- Connects a piston rod to the cam pin of a wedge clamp.
- Datum: the rod's axis and its shoulder, which rests on the yoke's top; x forward, z up.
- Rod: M5 thread, 6 mm long.
- Cam pin: 5.015 mm, hardened, across the yoke at x = −3, z = −31.3. It must not turn: rollers twist it with 0.7 N m, up to 1 N m as they break away.
- A ring 9.8 mm wide turns on the pin's middle and runs in a slotted lever of the same thickness. The rollers run on the pin's ends, from 6.4 mm either side of the middle.
- A fixed 7 mm cross pin at x = 8, and at z = −12.3 when the yoke is lowest, should steady the yoke as it slides past.
- Room: 13 mm wide; back wall at x = −7.5; its top, with corners rounded to 2.5 mm, is 25.7 mm above the yoke's top when the yoke is lowest.
- Travel: 25.5 mm up from there.
- A switch with 1.5 mm range, its face at x = 12, must see the yoke's top end.
- Force: 200 N down, 170 N up.
- 1,200 a year.

The lever needs the middle and the rollers need the sides, so the yoke is a fork with two thin legs. Its slot is 10 mm wide and the whole is 12.6 mm, which leaves legs of 1.3 mm.

Direct load is small: 200 N over the two legs beside the eyes is 200 / 17 = 12 MPa. Holding the pin is harder. The eyes are reamed to 4.98 mm, so the pin is 0.035 mm tight. I choose 42CrMo4 because such thin eyes need a strong steel to keep their grip. The holding torque has to be tested.

The legs end at x = 4.4 mm, 0.1 mm from the fixed cross pin, which stops the fork tipping forward. Only in the last 2 mm of the way up, when the legs' ends have passed the pin's middle, does this gap grow, to 0.7 mm. The back clears its wall by 0.3 mm.

Above the fork, a solid head 5.8 mm high takes the M5 thread. It reaches forward to x = 11.2 mm and so passes the switch at 0.8 mm.

The yoke is milled from a block, and tapped and reamed before the thin legs are cut free.

The part in CadQuery (millimetres):

```python
"""Yoke. Its top, where the rod's shoulder rests, is at z = 41.8 here; the brief counts z from that top."""

import cadquery as cq

HEAD_W, HEAD_H = 28, 70
SLOT_Y = 5
YOKE_ROOM_X = -7.5
POCKET_R = 2.5
PIVOT = (8, 29.5)
CAM_PIN = (-3, 10.5)
PIVOT_D = 7
CAM_PIN_D = 5
TIGHT = 0.02
CAM_EYE_D = CAM_PIN_D - TIGHT  # the yoke's eyes, H7: the wedge locks only on a pin that cannot turn. It is pressed in oiled, with a forked shim beside the ring
YOKE_X = (YOKE_ROOM_X + 0.3, PIVOT[0] - PIVOT_D / 2 - 0.1, 11.2)  # back; legs, which the pivot pin steadies; flag for the clamp switch
YOKE_Z, YOKE_Y, FORK_TOP, FORK_R = (6, 41.8), 6.3, 36, 1.5
ROD_THREAD = 5


(low, top), (back, legs, flag) = YOKE_Z, YOKE_X

# Seen from the front, (y, z): a fork that straddles the lever.
slot = (
    cq.Workplane("YZ", origin=(back, 0, 0))
    .moveTo(0, (low + FORK_TOP) / 2)
    .rect(2 * SLOT_Y, FORK_TOP - low)
    .extrude(flag - back)
    .edges("|X and >Z")
    .fillet(FORK_R)
)
yoke = (
    cq.Workplane("YZ", origin=(back, 0, 0))
    .moveTo(0, (low + top) / 2)
    .rect(2 * YOKE_Y, top - low)
    .extrude(flag - back)
    .edges("|X and >Z")
    .fillet(POCKET_R)
    .cut(slot)
)

below_flag = cq.Workplane("XY", origin=(legs, 0, FORK_TOP - HEAD_H)).box(
    HEAD_W, HEAD_W, HEAD_H, centered=(False, True, False)
)
eyes = cq.Workplane("XZ").moveTo(*CAM_PIN).circle(CAM_EYE_D / 2).extrude(HEAD_W / 2, both=True)
rod_hole = (
    cq.Workplane("XY", origin=(0, 0, FORK_TOP)).circle(ROD_THREAD / 2).extrude(top - FORK_TOP)
)  # M5; the rod is set against its shoulder with thread locker

result = yoke.cut(below_flag).cut(eyes).cut(rod_hole)
```
